Please design the body that holds a hand clamp's moving parts. Origin: the lever's pivot; x outward, z up. The pawl's pin is at x 18, z 0. Both pins are 5 mm h6, 40 mm long, and must not wander. Lever and pawl are 19.6 mm wide.

The body stands on a flat base at z -27.5, held by M4 screws from below at x -19 and 15, y ±14.75, reaching 8.3 mm in. Other screw heads stand at y ±22 and beyond. The lever's boss comes down onto the base from x -15.5 inward. A 9.4 mm spring goes in from below, after the pins; it starts at x 0, z -32 and leans 19° inward to 12° outward. When open, the pawl hangs turned 32° down and needs a rest for its flat underside, 16.8 mm below its pin.

Shut, the lever's pin pulls with 2,900 N up and inward, and the pawl's presses with 4,000 N down and outward. Room air, 400 a year.

Two cheeks and a floor do the job. The gap is 20 mm, which gives the moving parts 0.2 mm a side. The cheeks are 9.5 mm thick, so the M4 threads fit inside them with 2.75 mm of metal either side, and the 39 mm width clears the screw heads.

The pawl's pin bears on the cheeks with 4,000 / (2 × 5 × 9.5) = 42 MPa. Only 3 mm of metal lies in front of it, so I take 42CrMo4 and not aluminium. Each pin slips through one cheek at 5.03 mm and is pressed into the other at 4.97 mm: it can't wander, and needs no clip.

The floor is 5 mm thick and stops at x -12.5, so the boss can reach the base. A window 18 × 11 mm lets the spring in; at full lean the coil reaches about 8.3 mm from the middle, inside its 9 mm. A bevel at the floor's front edge is the open pawl's rest.

Milled from bar, holes reamed in line, black nickel plated.

CAD program (build123d, mm):

```python
"""Clamp frame."""

from math import acos, atan2, cos, degrees, radians, sin
from build123d import *

SCREW = 4
SCREW_CORE = 3.3
LONG_THREAD = 11
CORE_EXTRA = 1.2
PIN_TIGHT = 4.97
PIN_FREE = 5.03
PIVOT_Z = 27.5
TOP = 5.5
FRAME_W, FRAME_GAP, FRAME_NOSE, FRAME_HEEL, FRAME_R = 39, 20, 23.5, -32.5, 4
HEEL_H, SHOULDER_X = 9.5, -8.5
FLOOR_T, FLOOR_END, WINDOW_L, WINDOW_W = 5, -12.5, 18, 11
FRAME_SCREWS = [(x, y * (FRAME_W + FRAME_GAP) / 4) for y in (-1, 1) for x in (-19, 15)]
SLOT_R = 3.5
SPAN, OPEN = 18, 87  # from pivot to pawl pin; the lever's swing
CRANK = 9
PAWL_ARM = 17.5
PAST_CENTRE = 4
TONGUE_UNDER = -16.8
TAPER_FROM = 14
SEAT_R = 2.5


def polar(length, angle):
    return Vector(length * cos(radians(angle)), length * sin(radians(angle)))


def heading(way):
    return degrees(atan2(way.Y, way.X))


def side(point):
    """A point of the clamp's side view, in space."""
    return Vector(point.X, 0, point.Y)


PAWL_PIN = Vector(SPAN, 0)
CRANK_ANGLE = heading(Vector(SPAN, -PAWL_ARM)) + PAST_CENTRE
CRANK_PIN = polar(CRANK, CRANK_ANGLE)
LINK_L = (Vector(SPAN, -PAWL_ARM) - CRANK_PIN).length
KNUCKLE = polar(CRANK, CRANK_ANGLE - OPEN)
REACH = KNUCKLE - PAWL_PIN
PAWL_SWING = -90 - heading(REACH) - degrees(acos((PAWL_ARM**2 + REACH.length**2 - LINK_L**2) / (2 * PAWL_ARM * REACH.length)))
OPEN_STOP = Pos(side(PAWL_PIN)) * Rot(0, PAWL_SWING, 0) * Pos(TAPER_FROM, 0, TONGUE_UNDER)
OVER = Rot(180, 0, 0)
UP, DOWN = (Align.CENTER, Align.CENTER, Align.MIN), (Align.CENTER, Align.CENTER, Align.MAX)


def outline(*corners):
    """A polygon from corners (x, y) or (x, y, radius)."""
    with BuildSketch() as shape:
        Polygon(*[corner[:2] for corner in corners], align=None)
        for x, y, radius in (corner for corner in corners if len(corner) == 3):
            fillet(shape.vertices().sort_by_distance((x, y, 0))[0], radius)
    return shape.sketch


def tapped_hole(depth, thread=SCREW, core=SCREW_CORE):
    """The room of a blind tapped hole below z = 0."""
    with BuildPart() as hole:
        Cylinder(thread / 2, depth, align=DOWN)
        Cylinder(core / 2, depth + CORE_EXTRA, align=DOWN)
    return hole.part


def frame_outline():
    return outline((FRAME_HEEL, -PIVOT_Z), (FRAME_NOSE, -PIVOT_Z), (FRAME_NOSE, TOP, FRAME_R),
                   (SHOULDER_X, TOP, FRAME_R), (FRAME_HEEL, HEEL_H - PIVOT_Z, FRAME_R))


def floor_opening():
    """Behind the floor the frame is open, and the lever's boss lands on the base below."""
    back, half = FRAME_HEEL - FRAME_GAP, FRAME_GAP / 2
    return outline((back, -half), (FLOOR_END, -half, SEAT_R), (FLOOR_END, half, SEAT_R), (back, half))


def window():
    """The spring goes in through the floor, after the toggle is pinned."""
    return slot(-WINDOW_L / 2, WINDOW_L / 2, WINDOW_W, SEAT_R)


def slot(start, end, width, radius=SLOT_R):
    """A milled slot along x."""
    with BuildSketch() as shape:
        with Locations(((start + end) / 2, 0)):
            RectangleRounded(abs(end - start), width, radius)
    return shape.sketch


with BuildPart() as frame:
    with BuildSketch(Plane.XZ):
        add(frame_outline())
        with Locations((0, 0), PAWL_PIN):
            Circle(PIN_TIGHT / 2, mode=Mode.SUBTRACT)
    extrude(amount=FRAME_W / 2, both=True)
    with BuildSketch(Plane.XZ), Locations((0, 0), PAWL_PIN):  # the pins slip through one cheek and are pressed into the other
        Circle(PIN_FREE / 2)
    extrude(amount=FRAME_W / 2, mode=Mode.SUBTRACT)
    with Locations((0, 0, FLOOR_T - PIVOT_Z)):
        Box(-3 * FRAME_HEEL, FRAME_GAP, PIVOT_Z + TOP, align=UP, mode=Mode.SUBTRACT)
    with Locations(OPEN_STOP):
        Box(FRAME_GAP, FRAME_GAP, FLOOR_T, align=UP, mode=Mode.SUBTRACT)
    extrude(floor_opening(), PIVOT_Z, both=True, mode=Mode.SUBTRACT)
    extrude(window(), -PIVOT_Z, mode=Mode.SUBTRACT)
    with Locations(*[Pos(x, y, -PIVOT_Z) * OVER for x, y in FRAME_SCREWS]):
        add(tapped_hole(LONG_THREAD), mode=Mode.SUBTRACT)

result = frame.part
```
